A small servo motor drives its gear train through this pinion, at up to 18,500 rpm in both directions. Heights are measured from the tip of the motor shaft toward the motor.

- Shaft: 0.8 mm across, 0.6 mm over its flat, 4 mm long; stall torque 0.46 mN m.
- Mating wheel: nylon, 35 teeth, module 0.2, profile shift −0.45, 5.99 mm away, from height 0.4 to 1.1 mm.
- Another wheel, with the same teeth and on the same axis as the mating one, overlaps the pinion in plan from height 2.4 mm; they must not touch once assembled.
- On assembly the pinion goes tip first through a 5.6 mm hole and through that other wheel's teeth.
- The speed ratio is 24:35.
- 300,000 a year, on moulds that hold 0.01 mm on core pins.

The tooth load is tiny: 0.46 mN m over a 2.44 mm working radius is 0.19 N. Speed and fit decide the design. Acetal slides well on a nylon wheel and is moulded with its bore to size.

A profile shift of +0.8 fills the 5.99 mm centre distance with 24 teeth. The tip circle is 5.48 mm, so the pinion passes the 5.6 mm hole with 0.06 mm to spare on each side.

It is 1.6 mm long, more than twice the mating face, to give the press fit some length. That still leaves 0.8 mm to the wheel above. The D-bore is 0.02 mm tight on the round and 0.04 mm across the flat. The teeth are chamfered at the leading end, to find their way through the other wheel. Three gates sit in 0.2 mm dimples on the motor side, where their stubs cannot rub.

The model, in CadQuery:

```python
"""Motor pinion. z = 0 is its motor side; z runs toward the tip of the shaft, which is at z = 1.6."""

from math import acos, cos, degrees, pi, radians, sin, sqrt, tan
import cadquery as cq

small_lead_in = 0.1
pressure_angle, pinion_root = 20, 0.2
motor_teeth = (0.2, 24, 0.8, 0.9, 1.35, 0.01)
gate_count, gate_share, gate_dimple_d, gate_dimple_depth = 3, 0.55, 1.0, 0.2  # a ring of pin gates at this share of the tip radius, sunk under the face
flat_press = 0.04
light_press = 0.02
motor_shaft_d = 0.8
motor_flat = 0.6
motor_pinion_face = 1.6


def polar(r, angle):
    return r * cos(radians(angle)), r * sin(radians(angle))


def tip_radius(teeth):
    module, count, shift, addendum, *_ = teeth
    return module * (count / 2 + shift + addendum)


def gear_outline(teeth):
    """Involute teeth with round roots, the first tooth on +x."""
    module, count, shift, _, dedendum, thinning = teeth
    alpha = radians(pressure_angle)
    pitch_r = module * count / 2
    base_r, root_r, tip_r = pitch_r * cos(alpha), pitch_r - module * (dedendum - shift), tip_radius(teeth)
    foot_r = root_r + module * pinion_root

    def half(r):
        slope = acos(min(base_r / r, 1))
        thickness = module * (pi / 2 + 2 * shift * tan(alpha)) - thinning
        return degrees(thickness / (2 * pitch_r) + tan(alpha) - alpha - tan(slope) + slope)

    flank = [foot_r + (tip_r - foot_r) * (k / 4) ** 1.5 for k in range(5)]
    pitch = 360 / count
    outline = cq.Workplane("XY").moveTo(*polar(foot_r, -half(foot_r)))
    for k in range(count):
        middle = k * pitch
        up = [polar(r, middle - half(r)) for r in flank]
        down = [polar(r, middle + half(r)) for r in reversed(flank)]
        outline = (
            outline.threePointArc(up[1], up[2])
            .threePointArc(up[3], up[4])
            .threePointArc(polar(tip_r, middle), down[0])
            .threePointArc(down[1], down[2])
            .threePointArc(down[3], down[4])
            .threePointArc(polar(root_r, middle + pitch / 2), polar(foot_r, middle + pitch - half(foot_r)))
        )
    return outline.close()


def toothed(teeth, height):
    """A pinion's teeth from z = 0 up, their upper ends chamfered to lead into mesh."""
    tip_r, size = tip_radius(teeth), teeth[0]
    chamfer = (
        cq.Workplane("XZ")
        .polyline([(tip_r - 2 * size, height + size), (tip_r + size, height - 2 * size), (tip_r + size, height + size)])
        .close()
        .revolve(360, (0, 0), (0, 1))
    )
    return gear_outline(teeth).extrude(height).cut(chamfer)


def gate_places(teeth):
    return [polar(gate_share * tip_radius(teeth), (k + 0.5) * 360 / gate_count) for k in range(gate_count)]


def gate_dimples(teeth):
    """The room of the dimples in a gear's face at z = 0, which keep the gates' stubs from the wheel beside it."""
    dimple = cq.Solid.makeCone(gate_dimple_d / 2, gate_dimple_d / 2 - small_lead_in, gate_dimple_depth)
    return cq.Workplane("XY").pushPoints(gate_places(teeth)).eachpoint(lambda place: dimple.moved(place))


def d_hole(d, flat, depth):
    """The room of a D-hole from z = 0 up, its flat on -x, with a lead-in; tight all round, and more so across the flat."""
    r = (d - light_press) / 2
    x = r - (flat - flat_press)
    y = sqrt(r**2 - x**2)
    lead_in = cq.Workplane(obj=cq.Solid.makeCone(d / 2 + small_lead_in, small_lead_in, d / 2))
    return cq.Workplane("XY").moveTo(x, -y).threePointArc((r, 0), (x, y)).close().extrude(depth).union(lead_in)


result = (
    toothed(motor_teeth, motor_pinion_face)
    .cut(gate_dimples(motor_teeth))
    .cut(d_hole(motor_shaft_d, motor_flat, motor_pinion_face))
)
```
